The last gear of a servo is also its output shaft and passes 4.2 N m at stall to a steering arm that pulls sideways with 210 N. Heights on its axis start at the underside of the lower bearing (7 x 14 x 3.5 mm, inner ring on a fixed spigot); the upper bearing (6 x 13 x 3.5) starts at 8.55, a 0.5 mm O-ring in a 6.8 mm gland lies at 12.4, and above 13.3 comes the arm, with a 25-tooth socket for 5.9 mm and an M3 screw. A 10-tooth pinion (module 0.5, shift +0.4) drives it at 3.3 to 1 from 11 mm away between 1.45 and 6.2, under its own wheel, which is 14.5 mm over the teeth and reaches up to 8.4, a sensor key of 4.7 x 3.1 mm, 3.3 mm wide over its crush ribs, reaches up to 5.7, and stop faces in the housing, parallel to the radius at 95 degrees each side and 2 mm off it, span 6.2 to 8.55 in height and are flat from 6.55 to 7.65 in radius; yearly need, 1,500.

Shaft and wheel are one piece, so no joint has to carry 4.2 N m. The spline ends right above the O-ring's journal, where a hob would run out into it. Metal injection moulding forms spline, lug and key pocket in one pull. Teeth and seats are cut later, and the 16MnCr5 is case-hardened.

The wheel has 33 teeth, shifted by +0.14 to suit 11 mm. The lower bearing's outer ring sits inside it, 2 mm up under the teeth. This saves height but leaves a skirt only 0.65 mm thick.

A lug 4 mm wide meets the stop faces flat.

Above the 6 mm journal a 20 degree cone in the spline's flutes narrows to 5.56 mm, under the O-ring's closed bore of 5.8, so the journal's edge doesn't cut the ring. The teeth themselves stay 5.9 mm and press 0.05 mm a side into the ring on its way down, so their edges must be tumbled smooth, and greased before the housing goes on.

At the spline's root, 5.3 mm over the M3 thread, stall gives 4,200 / 26.2 = 160 MPa.

The model, in build123d:

```python
"""Output gear. The skirt's rim, level with the lower bearing's underside, lies on z = 0.

Heights among the constants count from the servo's underside, 25.2 lower.
"""

import math
from collections import namedtuple
from build123d import *

EDGE_BREAK = 0.2
SLOPE = 30  # of the spline's chamfer, from upright
BOSS_Z = 38.5
PRESSURE_ANGLE, BACKLASH = 20, 0.025  # in modules, off each tooth: with all other play in the gear train, 0.5 deg at the output
Gear = namedtuple("Gear", "module teeth shift addendum backlash", defaults=[1, BACKLASH])
OUTPUT_WHEEL = Gear(0.5, 33, 0.14, 0.95)


def pitch_r(gear):
    return gear.module * gear.teeth / 2


def tip_r(gear):
    return pitch_r(gear) + gear.module * (gear.addendum + gear.shift)


def root_r(gear):
    return pitch_r(gear) - gear.module * (1.25 - gear.shift)


def base_r(gear):
    return pitch_r(gear) * math.cos(math.radians(PRESSURE_ANGLE))


DECK_Z = 23.7
HIGH_CEILING = 33.75
BUSH_SEAT_DEPTH = 2
BUSH_L = 2.1
END_PLAY = 0.05
SHIM_T = 0.1
OUTPUT_W = 4.5
PINION_1_L = 2.65
BUSH_PROUD = BUSH_L - BUSH_SEAT_DEPTH
GEAR_1_Z = DECK_Z + BUSH_PROUD + END_PLAY
GEAR_TOP = HIGH_CEILING - BUSH_PROUD - END_PLAY
SHIM_Z = GEAR_1_Z + PINION_1_L
PINION_3_L = GEAR_TOP - SHIM_Z - SHIM_T - END_PLAY
SPLINE_TEETH, SPLINE_D, SPLINE_ROOT_D = 25, 5.9, 5.3  # 25T servo spline, with 90 degree flutes; moulded without draft, so that the arm seats
SPLINE_TOP, SPLINE_CHAMFER = 42.6, 0.85
ARM_THREAD, ARM_THREAD_DEPTH, ARM_DRILL_D, ARM_DRILL_DEPTH = 3, 6, 2.5, 7.5  # M3 for the arm's screw
SKIRT_Z, SKIRT_D, COLLAR_D, SPLINE_Z = 25.2, 15.3, 7.2, 37.9  # the skirt holds the lower bearing, which reaches up inside the teeth
OUTPUT_Z = GEAR_TOP - PINION_3_L
Bearing = namedtuple("Bearing", "bore outside width")
UPPER_BEARING = Bearing(6, 13, 3.5)
LOWER_BEARING = Bearing(7, 14, 3.5)
UPPER_SEAT_D, LOWER_SEAT_D = (bearing.outside - 0.01 for bearing in (UPPER_BEARING, LOWER_BEARING))  # N6
LOWER_RELIEF_D = 12.6
RING_RELIEF = 0.1
UPPER_BEARING_Z = HIGH_CEILING
COLLAR_TOP = UPPER_BEARING_Z - 2 * END_PLAY  # closing the case doesn't load the bearings
LUG_W = 4
LUG_TOP = 33.5
LUG_ROOT_R = 2
SEAL_LEAD, SEAL_LEAD_R = 20, 0.5  # inside the boss the spline runs out on a cone, which leads the shaft's seal onto the journal (ISO 3601-2)
COUPLER_L = 4.8
COUPLER_W = 3.2
KEY_POCKET_Z = 31.1
LEAN = math.tan(math.radians(SLOPE))
STANDING = (Align.CENTER, Align.CENTER, Align.MIN)
HANGING = (Align.CENTER, Align.CENTER, Align.MAX)


def level(z):
    return Plane.XY.offset(z)


def polar(r, degrees):
    return (r * math.cos(math.radians(degrees)), r * math.sin(math.radians(degrees)))


def half_tooth(gear, r):
    """Half the angle that a tooth takes up at radius r, in degrees."""
    involute = lambda angle: math.tan(angle) - angle
    alpha = math.radians(PRESSURE_ANGLE)
    thickness = math.pi / 2 + 2 * gear.shift * math.tan(alpha) - gear.backlash
    return math.degrees(thickness / gear.teeth + involute(alpha) - involute(math.acos(min(base_r(gear) / r, 1))))


def gear_outline(gear):
    """Involute teeth, the first one on +X."""
    root, tip, step = root_r(gear), tip_r(gear), 360 / gear.teeth
    start = max(root, base_r(gear))
    flank = [(r, half_tooth(gear, r)) for r in (start + (tip - start) * f for f in (0, 0.15, 0.5, 1))]
    foot = flank[0][1]
    with BuildLine(mode=Mode.PRIVATE) as tooth:
        for side in (-1, 1):
            Spline([polar(r, side * a) for r, a in flank])
            if start > root:
                Line(polar(root, side * foot), polar(start, side * foot))
        CenterArc((0, 0), tip, -flank[-1][1], 2 * flank[-1][1])
        CenterArc((0, 0), root, foot, step - 2 * foot)
    with BuildSketch() as outline:
        make_face([edge.rotate(Axis.Z, k * step) for k in range(gear.teeth) for edge in tooth.edges()])
    return outline.sketch


def lug_outline():
    """The collar of the output gear with its lug, on +X."""
    with BuildSketch() as outline:
        Rectangle(SKIRT_D, LUG_W, align=(Align.MIN, Align.CENTER))
        Circle(SKIRT_D / 2, mode=Mode.INTERSECT)
        Circle(COLLAR_D / 2)
        fillet([v for v in outline.vertices() if 0 < v.X < COLLAR_D / 2], LUG_ROOT_R)
    return outline.sketch


top = SPLINE_TOP - SKIRT_Z
with BuildPart() as gear:
    # spline with its lead-in
    with Locations((0, 0, top)):
        Cylinder(SPLINE_D / 2, SPLINE_TOP - SPLINE_Z, align=HANGING)
    chamfer(gear.edges().sort_by(Axis.Z)[-1], SPLINE_CHAMFER * LEAN, SPLINE_CHAMFER, reference=gear.faces().sort_by(Axis.Z)[-1])
    flute = (SPLINE_D - SPLINE_ROOT_D) / 2
    with BuildSketch(level(top)):
        with PolarLocations(SPLINE_ROOT_D / 2, SPLINE_TEETH):
            Polygon((0, 0), (flute, -flute), (flute, flute), align=None)
    extrude(amount=SPLINE_Z - SPLINE_TOP, mode=Mode.SUBTRACT)
    # journal with the seal's lead-in, its edge rounded
    journal, edge, nose = UPPER_BEARING.bore / 2, SPLINE_Z - SKIRT_Z, BOSS_Z - SKIRT_Z
    with BuildSketch(Plane.XZ) as section:
        Polygon((0, 0), (journal, 0), (journal, edge), (journal - (nose - edge) * math.tan(math.radians(SEAL_LEAD)), nose), (0, nose), align=None)
        fillet(section.vertices().group_by(Axis.Y)[1], SEAL_LEAD_R)
    revolve(axis=Axis.Z)
    # collar, wheel with its lug, and skirt
    with Locations((0, 0, LUG_TOP - SKIRT_Z)):
        Cylinder(COLLAR_D / 2, COLLAR_TOP - LUG_TOP, align=STANDING)
    with BuildSketch(level(OUTPUT_Z - SKIRT_Z)):
        add(gear_outline(OUTPUT_WHEEL))
    extrude(amount=OUTPUT_W)
    with BuildSketch(level(OUTPUT_Z + OUTPUT_W - SKIRT_Z)):
        add(lug_outline())
    extrude(amount=LUG_TOP - OUTPUT_Z - OUTPUT_W)
    Cylinder(SKIRT_D / 2, OUTPUT_Z - SKIRT_Z, align=STANDING)
    # seat of the lower bearing, and the coupler's pocket
    Cylinder(LOWER_SEAT_D / 2, LOWER_BEARING.width, align=STANDING, mode=Mode.SUBTRACT)
    Cone(LOWER_SEAT_D / 2 + EDGE_BREAK, LOWER_SEAT_D / 2, EDGE_BREAK, align=STANDING, mode=Mode.SUBTRACT)
    Cylinder(LOWER_RELIEF_D / 2, LOWER_BEARING.width + RING_RELIEF, align=STANDING, mode=Mode.SUBTRACT)
    with BuildSketch():
        SlotOverall(COUPLER_L, COUPLER_W)
    extrude(amount=KEY_POCKET_Z - SKIRT_Z, mode=Mode.SUBTRACT)
    with Locations((0, 0, top)):
        Cylinder(ARM_THREAD / 2, ARM_THREAD_DEPTH, align=HANGING, mode=Mode.SUBTRACT)
        Cylinder(ARM_DRILL_D / 2, ARM_DRILL_DEPTH, align=HANGING, mode=Mode.SUBTRACT)
        Cone(ARM_THREAD / 2, ARM_THREAD / 2 + EDGE_BREAK, EDGE_BREAK, align=HANGING, mode=Mode.SUBTRACT)

result = gear.part
```
